Design the cover over the hot upper plate of a waffle iron; it also passes the handle's force into that plate. The datum is the centre of the plate's flat rim, 316 x 180 mm. On the rim stands a lip, 300.6 x 164.6 outside and 3 high. Ears with M4 threads face sideways at x ±150.4, y ±49, 6 mm up. Felt over the heater reaches 39 mm up and may be squeezed slightly. Each side carries a handle arm on M5 screws at y -66 and -29, 20 up; leaning on one end of the handle puts up to 100 N on one arm at y -146. Leads enter through an M16 fitting in the middle of the back, 20 up. Steam, grease and daily wiping are normal, and 3,000 are made a year.

A five-sided box in 1.2 mm 430 stainless suits the heat and the wiping. It is laser cut, folded to a 1.2 mm inside radius, and its corners are welded and dressed so that they hold no grease.

Outside it is 304 x 168 x 40. The inside clears the plate's lip by 0.5 mm all round, which allows for scatter and heat while the lip keeps liquid out. The inside height of 38.8 mm just traps the felt.

Four 4.5 mm holes in the sides meet the ears, so the top stays free of screws. With 100 N down on an arm, the cover rocks on its front edge, 62 mm behind the load, and the rear screw, 133 mm further back, holds it with 100 x 62 / 133 = 47 N. The arms get 5.5 mm holes and the lead fitting one of 16.3.

The model, in CadQuery:

```python
"""Lid cover. Its top is at z = 0, so the plate's rim lies at z = -40."""

import cadquery as cq

T, BEND_R = 1.2, 1.2  # thickness and inside radius
SEAM = 0.2  # corners are drawn open; TIG closes them and they are dressed
CLEAR = {3: 3.4, 4: 4.5, 5: 5.5, 8: 9}  # clearance holes
IRON_Y = 122
COVER_W, COVER_D, COVER_H = 304, 168, 40
RIM_H = 14
SIDE_SCREW_Y = 49
SIDE_SCREW_Z = 20
BAR_Y = -24
ARM_HOLES = (80, 117)  # from the bar
GLAND_HOLE = 16.3
UP = (True, True, False)


def channel(span, run, h, t=T, r=BEND_R):
    """A folded U along y, open downward, with its floor under z = 0."""
    base = cq.Workplane("XY", origin=(0, 0, -h))
    outer = base.box(span, run, h, centered=UP).edges("|Y and >Z").fillet(r + t)
    inner = base.box(span - 2 * t, run, h - t, centered=UP).edges("|Y and >Z").fillet(r)
    return outer.cut(inner)


def pan(w, d, h, t=T, r=BEND_R):
    """A folded box, open downward, with its floor under z = 0."""
    bend = r + t
    box = channel(w, d - 2 * bend, h, t, r).union(
        channel(d, w - 2 * bend, h, t, r).rotate((0, 0, 0), (0, 0, 1), 90)
    )
    # the walls run on into the corners
    rim = cq.Workplane("XY", origin=(0, 0, -h))
    sides = rim.rarray(w - t, 1, 2, 1).box(t, d - 2 * (t + SEAM), h - bend, centered=UP)
    ends = rim.rarray(1, d - t, 1, 2).box(w, t, h - bend, centered=UP)
    return box.union(sides).union(ends)


SIDE_HOLES = [(s * SIDE_SCREW_Y, SIDE_SCREW_Z - RIM_H - COVER_H, CLEAR[4]) for s in (-1, 1)]
LID_HOLES = {
    "sides": [*SIDE_HOLES, *[(BAR_Y + u - IRON_Y, -COVER_H / 2, CLEAR[5]) for u in ARM_HOLES]],
    "back": [(0, -COVER_H / 2, GLAND_HOLE)]}

faces = {"back": (cq.Workplane("XZ", origin=(0, COVER_D / 2, 0)), 2 * T),
         "sides": (cq.Workplane("YZ"), COVER_W / 2 + T)}  # through both sides

box = pan(COVER_W, COVER_D, COVER_H)
for face, spots in LID_HOLES.items():
    plane, reach = faces[face]
    for x, y, size in spots:
        box = box.cut(plane.pushPoints([(x, y)]).circle(size / 2).extrude(reach, both=True))

result = box
```
